Branches hit the forward scanner on an outdoor rover, and it needs protection at the sides. Take the scanner's underside as datum. Its body is 60 mm wide and 40 mm high, with the window's foot ending at 42 mm; nothing may stand above that. It runs from 30 mm behind its centre to 33 mm in front. Each flank has two bosses, 2 mm proud, with M3 threads 12 mm up and 18 mm before and behind the centre. A bracket covers the back. Screw heads lie 2.2 mm below the underside. Design for 100 N sideways at the top edge, without the body being touched. Outdoors, rain and sun; 100 a year.

Only 2.2 mm is free under the scanner, so the part is a channel of 2 mm sheet: a floor under the body and a cheek up each side. Inside it is 64 mm wide, which is the body plus its two bosses, so the cheeks pull up flat on the bosses and stand 2 mm clear of the flanks.

The cheeks end 42 mm above the scanner's underside, level with the window's foot. 100 N there acts 30 mm above the screws. Across the 62 mm cheek, less two 3.6 mm holes, that is about 82 MPa, well below the 193 MPa yield of 5052-H32. The edge moves about 0.3 mm, so it doesn't reach the body.

The length runs from the front bulge to just short of the bracket, and the holes sit 2 mm off centre to suit. Laser-cut, folded, tumbled and powder-coated black.

The part in build123d (millimetres):

```python
"""Scanner guard. The front is -y. z = 0 is the floor's underside, 2 mm below the scanner's; the scanner's centre is at y = 2."""

from math import hypot
from build123d import *

SHEET = 2
THICK = 3
GUARD, GUARD_SCREWS = (68, 62, 44), [(-18, 14), (18, 14)]
UP = (0, 0, 1)
HANDS = (-1, 1)
ON_BASE = (Align.CENTER, Align.CENTER, Align.MIN)


def spot(x, y, z, way=UP):
    """A place whose z axis points along way."""
    return Plane((x, y, z), x_dir=(0, 1, 0) if way[0] else (1, 0, 0), z_dir=way).location


def bend_of(plane, a, b, angle, t, r):
    """The axis of a bend along a to b of a sheet on plane, and the plane of the flange, which lies left of that line."""
    a, b = plane.from_local_coords(a), plane.from_local_coords(b)
    along = (b - a).normalized()
    reach = t + r if angle > 0 else -r
    normal = plane.z_dir.rotate(Axis((0, 0, 0), along), angle)
    centre = a + plane.z_dir * reach
    return Axis(centre, along if angle > 0 else -along), Plane(centre - normal * reach, x_dir=along, z_dir=normal)


def slab(plane, points, t, radius=0, rounded=None, mode=Mode.ADD):
    """A polygon on plane, t thick; the corners listed in rounded (all, if None) get the radius."""
    with BuildSketch(plane) as outline:
        Polygon(*(points if sum(a[0] * b[1] - a[1] * b[0] for a, b in zip(points, [*points[1:], points[0]])) > 0 else points[::-1]), align=None)
        if radius:
            chosen = [Vector(*p) for k, p in enumerate(points) if rounded is None or k in rounded]
            fillet([v for v in outline.vertices() if any((Vector(v) - p).length < 0.01 for p in chosen)], radius)
    extrude(outline.sketch, amount=t, dir=plane.z_dir, mode=mode)


def span(x0, x1, y0, y1):
    return [(x0, y0), (x1, y0), (x1, y1), (x0, y1)]


def fold(plane, a, b, angle, t, r=None):
    """A bend along the edge a to b; gives the plane of what follows it."""
    axis, after = bend_of(plane, a, b, angle, t, r or t)
    a, b, up = plane.from_local_coords(a), plane.from_local_coords(b), plane.z_dir * t
    revolve(Face(Wire.make_polygon([a, b, b + up, a + up])), axis, abs(angle))
    return after


def flange(plane, a, b, angle, t, length, corner=0):
    after = fold(plane, a, b, angle, t)
    slab(after, span(0, hypot(b[0] - a[0], b[1] - a[1]), 0, length), t, corner, (2, 3))
    return after


def rod(d, z0, z1, places=((0, 0),), mode=Mode.ADD):
    with Locations(*places), Locations((0, 0, z0)):
        Cylinder(d / 2, z1 - z0, align=ON_BASE, mode=mode)


def bore(d, z0, z1, places=((0, 0),)):
    rod(d, z0, z1, places, Mode.SUBTRACT)


def pierce(places, d):
    """Holes through the sheet that lies at these places."""
    bore(d, -THICK - 1, THICK + 1, places)


def channel(across, along, lip):
    """A tray with a lip turned up at each end of x."""
    x, y = across / 2 - 2 * SHEET, along / 2
    slab(Plane.XY, span(-x, x, -y, y), SHEET)
    return [flange(Plane.XY, (s * x, s * y), (s * x, -s * y), 90, SHEET, lip, 4) for s in HANDS]


with BuildPart() as guard:
    channel(GUARD[0], GUARD[1], GUARD[2] - 2 * SHEET)
    pierce([spot(s * GUARD[0] / 2, y + 2, z, (s, 0, 0)) for s in HANDS for y, z in GUARD_SCREWS], 3.6)

result = guard.part
```
